- A tray on a robot's deck that receives two lift-out water tanks with a dust box between them. 1,500 a year.
- Datum: deck surface, centre; x to the right, y to the rear.
- Tanks: outside x = ±43, inside a 163 mm radius and y = ±94 at their seam, 112 mm up. Below it every side draws in by 1°, which makes 1.6 mm at 20 mm up. Their undersides stand 4 mm up; each weighs over 20 N full.
- Each tank has a foot groove 6 mm wide and 16 mm deep, out to x = ±59. It lies at y = 25 in the tank's own bay, at y = −25 if the tanks are swapped. Swapped tanks must not seat.
- Spigots of 8 mm at (±60, 0), each sealed by an 8 × 1.5 O-ring fitted from above.
- Air gaskets, 52 mm across, at (0, −48) and (0, 50); a 12 mm post at the centre.
- Drain holes of 11 mm at (±150, 0); M3 threads at (±171, 0).
- Electronics begin at y = ±96. No leak may reach them.

Walls, keys, seal seats and drains in one piece mean a moulding, and ABS keeps its shape well over this length. Floor and walls are about 2 mm, and the walls rise 20 mm above the deck.

Two dividers at x = ±43 part the tank bays from the dust box. From each a key runs out to x = ±57 at y = 25, 16 mm high. The groove of the bay's own tank drops over it. A swapped tank lands on it, 14 mm too high. Ribs 2 mm high carry the tanks clear of any puddle.

Round each spigot a raised seat of 10.4 mm bore squeezes the O-ring by 0.3 mm, below a rounded 20° lead-in. Water that still escapes leaves by a spout through the deck's drain hole.

The gaskets pass through 54 mm openings and seal on the deck itself.

The spigots locate the tray. Moulding shrinkage scatters over 342 mm between the screws, so the ears have slots of 3.4 × 5 mm.

The model, in build123d:

```python
"""Well. It locates the dust box and keys both tanks. Each tank's bay is sealed at its spigot, and drains through the deck. Heights count from the floor under the robot: the deck's surface lies at z = 178."""

import math
from build123d import *

DRUM_R = 192.5
DECK_Z = 174
DECK_T = 4
DECK = DECK_Z + DECK_T
BRUSH_Y = -48
THIN = 2
WELL_Z, WELL_H, WELL_EAR_X, SPOUT_X, SPOUT_L = DECK + THIN, 18, 171, 150, 8
TANK_X = 43
TANK_Y = 94
TANK_R = 163
TANK_Z = WELL_Z + 2
VALVE_X = 60
GLAND_D, GLAND_FLOOR, GLAND_TOP, GLAND_LEAD, GLAND_ANGLE = 10.4, DECK + 1, DECK + 3.7, 1.2, 20  # for an O-ring 8 x 1.5, squeezed by 0.3; lead-in to ISO 3601-2
WELL_SLOT = 1.6  # the spigots locate the well; its ears are slotted for the scatter of its shrinkage
KEY_X, KEY_Y, KEY_H = 57, 25, 16  # in the wrong bay a tank stands 14 proud on the key: its valve stays shut, and the lid won't close
FILTER_Y = 50
AIR_GASKET_D = 52
CLEAR = {2.2: 2.4, 3: 3.4, 3.5: 3.9, 4: 4.5, 5: 5.5, 6: 6.6, 8: 8.5}
DRAFT = 1
THIN_ROOT_R = 1
X, Y, Z = Vector(1, 0, 0), Vector(0, 1, 0), Vector(0, 0, 1)
SIDES = (1, -1)
BASED = (Align.CENTER, Align.CENTER, Align.MIN)
CUT, COMMON = Mode.SUBTRACT, Mode.INTERSECT


def at(point, axis=Z, across=None):
    """A place at the point whose z runs along the axis, and whose x runs across."""
    return Plane(origin=point, z_dir=axis, x_dir=across if across is not None else Y if abs(Vector(axis).X) > 0.99 else X).location


def corners(x, y):
    return [(a * x, b * y) for b in (-1, 1) for a in SIDES]


def lean(height, angle=DRAFT):
    return height * math.tan(math.radians(angle))


def pin(d, length, mode=Mode.ADD):
    """A round pin or hole that stands on the current places."""
    Cylinder(d / 2, length, align=BASED, mode=mode)


def boss(d, length, draft=DRAFT, mode=Mode.ADD):
    """A drafted boss or hole: d at the current places, widening from there (narrowing, if draft is negative)."""
    Cone(d / 2, d / 2 + lean(length, draft), length, align=BASED, mode=mode)


def edges_at(part, z):
    """The edges that lie level at that height."""
    return part.edges().filter_by(lambda edge: all(abs((edge @ t).Z - z) < 0.001 for t in (0, 0.3, 1)))


def outline(points):
    """A sketch through corners (u, v) or (u, v, fillet radius)."""
    flat = [p[:2] for p in points]
    area = sum(a[0] * b[1] - b[0] * a[1] for a, b in zip(flat, flat[1:] + flat[:1]))
    with BuildSketch() as sketch:
        Polygon(*(flat if area > 0 else flat[::-1]), align=None)
        for u, v, radius in (p for p in points if len(p) > 2):
            fillet(sketch.vertices().sort_by_distance((u, v, 0))[0], radius)
    return sketch.sketch


def rounded(width, height, radius, centre=(0, 0)):
    with BuildSketch() as sketch:
        with Locations(centre):
            RectangleRounded(width, height, radius)
    return sketch.sketch


def spun(points, mode=Mode.ADD):
    """Revolves corners (r, z) or (r, z, fillet radius) about z."""
    revolve(Plane.XZ * outline(points), Axis.Z, mode=mode)


def slots(length, angle, *groups):
    """Parallel slots in the current sketch: (width, places) for each size."""
    for width, places in groups:
        with Locations(*places):
            SlotCenterToCenter(length, width, rotation=angle, mode=CUT)


VALVES, SPOUTS = [[(side * x, 0) for side in SIDES] for x in (VALVE_X, SPOUT_X)]
WELL_SCREWS = [(side * WELL_EAR_X, 0) for side in SIDES]


def well_plan(inset, z):
    with BuildSketch(Plane.XY.offset(z)) as plan:
        add(Rot(0, 0, 90) * Face(Wire.make_circle(TANK_R + 0.8 - inset)))
        Rectangle(2 * DRUM_R, 2 * (TANK_Y + 0.8 - inset), mode=COMMON)
        fillet(plan.vertices(), 12 - inset)
    return plan.sketch


def gland():
    """The room for a spigot and its O-ring. The greased ring is pushed down the rounded lead-in onto the floor; the water presses it the same way, and the tank's valve covers it."""
    bore, mouth = GLAND_D / 2, GLAND_D / 2 + lean(GLAND_LEAD, GLAND_ANGLE)
    with BuildPart() as room:
        spun([(0, DECK), (4.2, DECK), (4.2, GLAND_FLOOR), (bore, GLAND_FLOOR, 0.2), (bore, GLAND_TOP - GLAND_LEAD, 0.5), (mouth, GLAND_TOP, 0.2), (mouth + 0.5, GLAND_TOP), (mouth + 0.5, TANK_Z), (0, TANK_Z)])
    return room.part


with BuildPart() as well:
    extrude(well_plan(-0.3, DECK), WELL_H + THIN, taper=DRAFT)
    with BuildPart(mode=CUT) as bays:
        extrude(well_plan(THIN - lean(WELL_H), WELL_Z + WELL_H), -WELL_H, taper=DRAFT)
        dividers = [outline([(x - 0.9, WELL_Z), (x + 0.9, WELL_Z), (x + 0.6, WELL_Z + KEY_H), (x - 0.6, WELL_Z + KEY_H)]) for x in (TANK_X, -TANK_X)]
        extrude(Plane.XZ * (Sketch() + dividers), TANK_Y, both=True, mode=CUT)
        fillet(bays.edges(Select.NEW).filter_by(lambda edge: abs((edge % 0.5).Z) > 0.9), 1.5 * THIN_ROOT_R)
        fillet(edges_at(bays, WELL_Z), THIN_ROOT_R)
    for side in SIDES:
        extrude(Pos(side * (TANK_X + KEY_X) / 2, KEY_Y, WELL_Z) * rounded(KEY_X - TANK_X, 2, 0.5), KEY_H, taper=DRAFT)
    with BuildSketch(Plane.XY.offset(DECK)):
        add([rounded(20, 14, 4, (side * (WELL_EAR_X - 4), 0)) for side in SIDES])
        slots(WELL_SLOT, 0, (CLEAR[3], WELL_SCREWS))
    extrude(amount=THIN)
    for x, y in corners(96, 45):  # the tanks stand on ribs
        extrude(Pos(x, y, WELL_Z) * rounded(88, 1.6, 0.5), TANK_Z - WELL_Z, taper=DRAFT)
    with Locations(*[(x, y, DECK) for x, y in VALVES]):
        boss(14.6, GLAND_TOP - DECK, -DRAFT)
    with Locations(*VALVES):
        add(gland(), mode=CUT)
    with Locations(*[at((x, y, WELL_Z), -Z) for x, y in SPOUTS]):
        boss(10, SPOUT_L + THIN, -DRAFT)
        boss(6.4, SPOUT_L + THIN, -DRAFT, CUT)
    for d, places in ((AIR_GASKET_D + 2, [(0, BRUSH_Y), (0, FILTER_Y)]), (12.4, [(0, 0)])):
        with Locations(*[(*p, DECK) for p in places]):
            pin(d, THIN, CUT)

result = well.part
```
